A frameless motor has to become a unit that can be tested alone and then fixed to a gearhead. Take z = 0 at the gearhead side of the front bearing, 11 × 5 mm, which lies below it. The gearhead's 32 mm round end sits at z = 1, with radial M2.5 threads at z = 4, at 60°, 180° and 300°. The stator, 32 × 10 mm, starts at z = −7.6, with windings 29 mm across and 3.6 mm long at each end; the rotor runs 0.4 mm inside it. A rear cover closes the motor at z = −25 with a 32.01 mm spigot and, at radius 18.8, three M2.5 screws that reach 4 mm in (30°, 150°, 270°) and three studs that reach 2 mm in (90°, 210°, 330°). The whole must pass a 44 mm bore. Torque is up to 0.1 N m; 400 a year.

A rotor gap of 0.4 mm makes concentricity the first concern. The stator seat and the front bearing seat are therefore bored in one chucking, from the rear.

The housing is turned from 6061 bar, which also leads heat out of the stator. Its main diameter is 35 mm, a wall of about 1.5 mm round the 32.05 mm stator seat; the 0.05 mm is for adhesive. A shoulder stops the stator at z = −7.6, and above it a 30.5 mm room clears the windings.

The mouth is 32.04 mm across and 6 mm deep. Three radial screws enter it from outside, on small flats, so motor and gearhead separate without opening either. A 1 mm lip between them retains the bearing.

The rear flange is 43 mm across, which passes the 44 mm bore. It is 4 mm thick, the full reach of the cover's screws. The three stud holes are plain, 2.9 mm.

CAD program (CadQuery, mm):

```python
"""Motor housing."""

from math import cos, radians, sin
import cadquery as cq

CLEARANCE = {2: 2.4, 2.5: 2.9, 3: 3.4, 4: 4.5, 6: 6.6}
PILOT_PLAY = 0.04
BEARING_FIT = 0.01
BOND_GAP = 0.05
LEAD_IN = 0.3
WALL = 2
MOTOR_BEARING = (5, 11, 5, 6.9)
MOTOR_SEAT_D = MOTOR_BEARING[1] + BEARING_FIT
SMALL_SCREW = 2.5
LIP_T = 1
GEARHEAD_D = 32
STATOR_D = 32
WINDING_H = 3.6
HOUSING_D, HOUSING_L, HOUSING_FRONT, WINDING_ROOM_D = 35, 25, 1, 30.5
MOTOR_BOSS_D, MOTOR_LIP_D = 13.8, 9.5
MOUTH_L, MOUTH_FLAT, MOUTH_FLAT_W = 6, 17.3, 6  # the housing's mouth takes the gearhead, and three screws go in from outside
HOUSING_SCREW_ANGLES = (60, 180, 300)
MOTOR_FLANGE_D, MOTOR_FLANGE_T, MOTOR_SCREW_R = 43, 4, 18.8
STACK_TOP = 4 + WINDING_H
RECESS_D = 30
SHIELD_SCREW_ANGLES, STANDOFF_ANGLES = (30, 150, 270), (90, 210, 330)


def polar(r, angle):
    return r * cos(radians(angle)), r * sin(radians(angle))


def ring(r, angles):
    return [polar(r, a) for a in angles]


SHIELD_SCREWS = ring(MOTOR_SCREW_R, SHIELD_SCREW_ANGLES)
STANDOFFS = ring(MOTOR_SCREW_R, STANDOFF_ANGLES)

STATOR_SEAT_D = STATOR_D + BOND_GAP
MOUTH_TOP, HOUSING_SCREW_Z = LIP_T + MOUTH_L, LIP_T + MOUTH_L / 2


def housing_mouth():
    """From the lip over the front bearing out to the rim."""
    bore = (GEARHEAD_D + PILOT_PLAY) / 2
    return [(MOTOR_LIP_D / 2, LIP_T), (bore, LIP_T), (bore, MOUTH_TOP - LEAD_IN), (bore + LEAD_IN, MOUTH_TOP)]


def housing_outside():
    flange = MOTOR_FLANGE_T - HOUSING_L
    return [(HOUSING_D / 2, MOUTH_TOP), (HOUSING_D / 2, flange), (MOTOR_FLANGE_D / 2, flange), (MOTOR_FLANGE_D / 2, -HOUSING_L)]


def housing_inside():
    seat, room, bearing = STATOR_SEAT_D / 2, WINDING_ROOM_D / 2, MOTOR_SEAT_D / 2
    boss = -MOTOR_BEARING[2]
    return [(seat + LEAD_IN, -HOUSING_L), (seat, LEAD_IN - HOUSING_L), (seat, -STACK_TOP), (room, -STACK_TOP), (room, boss),
            (bearing + LEAD_IN, boss), (bearing, boss + LEAD_IN), (bearing, 0), (MOTOR_LIP_D / 2, 0)]


def boss_recess():
    """The room round a motor bearing's boss."""
    return (
        cq.Workplane("XY", origin=(0, 0, -HOUSING_FRONT))
        .circle(RECESS_D / 2)
        .circle(MOTOR_BOSS_D / 2)
        .extrude(-STACK_TOP)
    )


def mouth_screw(angle):
    """A flat on the mouth's outside, with the screw's hole through the wall."""
    place = cq.Workplane("YZ", origin=(MOUTH_FLAT, 0, HOUSING_SCREW_Z))
    flat = place.rect(MOUTH_FLAT_W, MOUTH_L).extrude(WALL)
    hole = place.circle(CLEARANCE[SMALL_SCREW] / 2).extrude(-WALL)
    return flat.union(hole).rotate((0, 0, 0), (0, 0, 1), angle)


def flange_holes(places, diameter):
    return (
        cq.Workplane("XY", origin=(0, 0, -HOUSING_L))
        .pushPoints(places)
        .circle(diameter / 2)
        .extrude(MOTOR_FLANGE_T)
    )


housing = (
    cq.Workplane("XZ")
    .polyline(housing_mouth() + housing_outside() + housing_inside())
    .close()
    .revolve(360, (0, 0, 0), (0, 1, 0))
    .cut(boss_recess())
)
for angle in HOUSING_SCREW_ANGLES:
    housing = housing.cut(mouth_screw(angle))
housing = housing.cut(flange_holes(SHIELD_SCREWS, SMALL_SCREW))
housing = housing.cut(flange_holes(STANDOFFS, CLEARANCE[SMALL_SCREW]))

result = housing
```
